In the release gate of a drone's drop rack, a flat steering part must keep its place sideways on an 8 mm stainless bar. This spacer fills the 20.5 mm gap on the bar between that part and the gate's side plate, whose end is only 9 mm wide. The two faces turn up to about 32° against each other at each release, with hardly any side force, in dust and from −10 to 40 °C; 400 are used a year, half of them in an equal gap on the gate's own 8 mm shaft, beside a fixed bar.

The spacer only keeps two parts apart while they turn, so low friction without grease matters more than strength. Grease would collect ash. Acetal runs dry against metal and hardly swells in the wet.

A plain ring is enough, turned from rod, drilled and parted off to length. The bore is 8.2 mm, loose on the 8 mm bar. The outside is 10 mm: that gives a 0.9 mm wall. Round its tip the narrow side plate backs only the inner (9 − 8.2) / 2 = 0.4 mm of that wall, which is enough with hardly any side force.

It is 20.3 mm long, which leaves 0.2 mm of end play. Between 20 and 40 °C acetal grows by about 20.3 × 0.00011 × 20 = 0.04 mm, so the gate can't bind in the heat.

The part in OpenSCAD (millimetres):

```openscad
// Long crank sleeve.

$fn = 96;

LANE_X = 78;
GATE_W = 42;
CHEEK_T = 2;
SHAFT_SLEEVE_BORE = 8.2;
SHAFT_SLEEVE_D = 10;
END_PLAY = 0.2;
HORN_Z = 12;
HORN_T = 3;
BRACKET = [104, 78, 32];
PUSH_T = 5;
TOGGLE_T = 4;
PIN_SLEEVE = [3.2, 5, 6];
PUSH_X = BRACKET[0] / 2 + HORN_Z + HORN_T + TOGGLE_T + PIN_SLEEVE[2] / 2;
eps = 0.01;

module tube(d, wall, length) {
    difference() {
        cylinder(d = d, h = length);
        translate([0, 0, -eps])
            cylinder(d = d - 2 * wall, h = length + 2 * eps);
    }
}

GATE_BAR_L = GATE_W - 2 * CHEEK_T;
CRANK_SLEEVES = [for (s = [1, -1]) (GATE_BAR_L - PUSH_T) / 2 + s * (PUSH_X - LANE_X) - END_PLAY];  // inboard and outboard of the steering part; this sleeve is the outboard one
bore = SHAFT_SLEEVE_BORE;
d = SHAFT_SLEEVE_D;
length = CRANK_SLEEVES[1];

tube(d, (d - bore) / 2, length);
```
